- Carries the guide roller under the rear leg of a cutting carriage. On the rail it keeps the carriage straight; off the rail it swivels like a castor.
- Datum: swivel axis, z up from the rail's underside.
- Swivel stem above: M6 thread, reaching 9 below a 12 mm shoulder that seats at z 27.
- Roller: 10 wide, 25 over its flanges, 6 bore, centre at z 16. Its groove runs on a rib whose top is at z 6.
- The roller's pin passes right through and is held outside.
- Load: up to 100 N when the carriage is set down on it.
- Slag and grit on the plate.
- 400 a year.

For the roller to follow, its pin must sit behind the swivel axis. I set it 23 back. The 12.5 mm flanges then clear the end of the slot by 3 at its middle, and a solid block 17 long remains round the stem's thread. The slot's corners have a radius of 3, which a 6 mm cutter leaves. The roller has 0.1 of play to each side, and its faces meet the cheeks first; at a radius of 4.2 its rims, chamfered 0.4, would touch the corners after 0.02 and rub there.

The fork is milled from mild steel bar, 18 wide. A 10.2 slot takes the 10 mm roller and leaves cheeks 3.9 thick. With 100 N at the pin, the bending at the slot's end is 100 × 15.5 = 1,550 N mm, or about 3 MPa in the two cheeks, so wear and knocks matter more than strength.

The underside is at z 7, 1 mm above the rib. The slot is open at top, bottom and back, so the roller slides in from behind and grit falls out. The M6 thread is 11 deep, so the stem's shoulder seats before its thread bottoms.

The model, in OpenSCAD:

```openscad
// Foot fork.

$fn = 96;
eps = 0.01;

RAIL_T = 3.04;
RIB_H = 3;
RAIL_TOP = RAIL_T + RIB_H;
FOOT_TRAIL = 23;
ROLLER_D = 20;
ROLLER_W = 10;
ROLLER_Z = RAIL_TOP + ROLLER_D / 2;
FORK_TOP = 27;
FORK_HALF = 9;

// A closed convex outline through points [x, y, radius], one in each quadrant around the middle.
module outline(x0, y0, x1, y1, radii) {
    hull() {
        translate([x0 + radii[0], y0 + radii[0]]) circle(radii[0]);
        translate([x1 - radii[1], y0 + radii[1]]) circle(radii[1]);
        translate([x1 - radii[2], y1 - radii[2]]) circle(radii[2]);
        translate([x0 + radii[3], y1 - radii[3]]) circle(radii[3]);
    }
}

// A tapped hole along +z, with the pilot drill's deeper end and point.
module tap(d, pitch, depth) {
    pilot_d = d - pitch;
    pilot_depth = depth + 2.2 * pitch;
    point = pilot_d / 2 / tan(59);
    rotate_extrude()
        polygon([
            [0, -eps], [d / 2, -eps], [d / 2, depth],
            [pilot_d / 2, depth], [pilot_d / 2, pilot_depth],
            [0, pilot_depth + point]
        ]);
}

// A reamed through hole along +z, with a chamfered mouth.
module ream(d, depth) {
    sink = d + 0.8;
    rotate_extrude()
        polygon([
            [0, -eps], [sink / 2, -eps], [sink / 2, 0],
            [d / 2, (sink - d) / 2], [d / 2, depth], [0, depth]
        ]);
}

module fork() {
    difference() {
        rotate([90, 0, 0])
            linear_extrude(2 * FORK_HALF, center = true)
                outline(-FOOT_TRAIL - 10, 7, 9.5, FORK_TOP, [9, 4, 2, 10]);

        // in larger corners the roller's rims would rub
        linear_extrude(FORK_TOP + eps)
            outline(-50, -ROLLER_W / 2 - 0.1, -7.5, ROLLER_W / 2 + 0.1, [3, 3, 3, 3]);

        translate([0, 0, FORK_TOP])
            rotate([180, 0, 0])
                tap(d = 6, pitch = 1, depth = 11);

        translate([-FOOT_TRAIL, -FORK_HALF, ROLLER_Z])
            rotate([-90, 0, 0])
                ream(d = 6, depth = 19);
    }
}

fork();
```
